- Front one of two plates that hold the jaws of a hand bolt cutter between them. It takes the force that drives the jaws apart.
- Datum: midway between the two jaw bolts, x towards the cutting edges.
- Jaw bolts: ground shanks of 10.97 mm at y = ±18.25 mm. The jaws rock on them.
- Load: each bolt pulls outward along y with 19.9 kN on this plate.
- On its outer face lies a 2 mm plate that keys the bolt heads. It covers x = -11 to 16 and y = ±28 mm. An M5 × 8 screw at the datum holds it, through a 0.6 mm washer.
- The screw must not touch the jaws behind.
- The work needs everything ahead of x = 17 mm free.
- Plate stock is used at rolled thickness; the bolts' nuts take up the scatter.
- Outdoors, greased. 30,000 a year.

Two 19.9 kN pulls, 36.5 mm apart, make this a tension link. I blank it from 6 mm 42CrMo4 strip, harden it to about 42 HRC and blacken it.

Beside each 11 mm hole 15.6 mm of width is left, so the mean stress is 19,900/(15.6 × 6) ≈ 210 MPa. Bearing pressure is 19,900/(11 × 6) ≈ 300 MPa. The peak at the bore is estimated at nearly 900 MPa against a yield of about 1,200, still to be tested.

Only 4.9 mm stands beyond each hole, less than the thickness, so the holes are drilled and reamed in a jig, not punched. They are honed after hardening.

The centre hole is tapped M5 before hardening. The screw reaches 8 - 2.6 = 5.4 mm in, so 6 mm of plate keeps it off the jaws. The curved front ends at about x = 16 mm, clear of the work. The outline backs the keyed plate all round.

The part in CadQuery (millimetres):

```python
"""Strap."""

import cadquery as cq

A = (0, 18.25)
STRAP_HOLE = 11
STRAP_T = 6
STRAP = [(18.5, 0, 105), (13, 26, 3), (0.5, 29.5, 30), (-12, 27, 2)]
SCREW_D = 5


def rounded(corners, thickness):
    """The plate inside corners (x, y, r)."""
    plate = cq.Workplane("XY").polyline([c[:2] for c in corners]).close().extrude(thickness)
    for x, y, r in corners:
        plate = plate.edges(cq.selectors.NearestToPointSelector((x, y, thickness / 2))).fillet(r)
    return plate


def both_halves(corners):
    return corners + [(x, -y, r) for x, y, r in corners[:0:-1]]


def make_rear_strap():
    return (
        rounded(both_halves(STRAP), STRAP_T)
        .faces(">Z")
        .workplane(origin=(0, 0, 0))
        .pushPoints([A, (A[0], -A[1])])
        .hole(STRAP_HOLE)
    )


strap = make_rear_strap().faces(">Z").workplane(origin=(0, 0, 0)).hole(SCREW_D)

result = strap
```
